Oil enters and leaves the boiler of a vacuum pump through this horizontal link, which also lets an outside fitting show the oil level. From the point on the pump's axis level with the boiler floor beside the wall (a plinth raises the floor's middle by 3 mm), the stainless body wall lies between radii of 77.5 and 79.5 mm, a heat shield at 87 mm has a 13 mm hole centred 6 mm above the floor, and the upright filling fitting has its axis at 127 mm, its near face at 117.5 mm and the bottom of its socket at 120 mm; the holes in body and fitting are drilled to suit. Make 300 a year for vacuum and oil near 300 °C, with an accidental downward push of 100 N on the fitting, rubber seals in the fitting that should stay cool, and little oil left in the boiler after draining.

This link is a pipe, a bracket and a path for heat at once. Stainless 304 tube suits all three: it welds to both neighbours and conducts heat poorly. It is sawn to length and needs no other shaping.

I choose 12 mm outside, which passes the shield's hole with 0.5 mm a side and puts the tube's underside level with the boiler floor. With a 1.5 mm wall the 9 mm bore starts only 1.5 mm above the floor, so little oil stays behind.

The push acts 127 − 79.5 = 47.5 mm from the body wall. It bends the tube there with 100 × 47.5/116 = 41 MPa, well below the yield of 304.

Between body and fitting 38 mm is free. The metal there passes about 16 × 49.5 × 10⁻⁶/0.038 = 0.02 W/K towards the seals.

The length is 43 mm: the tube reaches the bottom of the fitting's socket and stands 0.5 mm into the body, where it can be welded from inside.

CAD program (build123d, mm):

```python
"""Fill tube, drawn upright: z = 0 is its inner end, 77 mm from the pump's axis, and z points outward."""

from build123d import *

BORE_R = 77.5
EDGE = 0.5
FILL_OUT = 127
FILL_TUBE_D = 12
FILL_TUBE_WALL = 1.5
FILL_SOCKET = 7
FILL_TUBE_L = FILL_OUT - FILL_SOCKET - BORE_R + EDGE
HOLE_DEPTH = 10


def drills(holes):
    with BuildPart() as part:
        for d, place in holes:
            with Locations(place):
                Cylinder(d / 2, 2 * HOLE_DEPTH)
    return part.part


outer_r = FILL_TUBE_D / 2
inner_r = FILL_TUBE_D / 2 - FILL_TUBE_WALL
length = FILL_TUBE_L
holes = ()

with BuildPart() as part:
    with BuildSketch():
        Circle(outer_r)
        Circle(inner_r, mode=Mode.SUBTRACT)
    extrude(amount=length)
    if holes:
        add(drills(holes), mode=Mode.SUBTRACT)

result = part.part
```
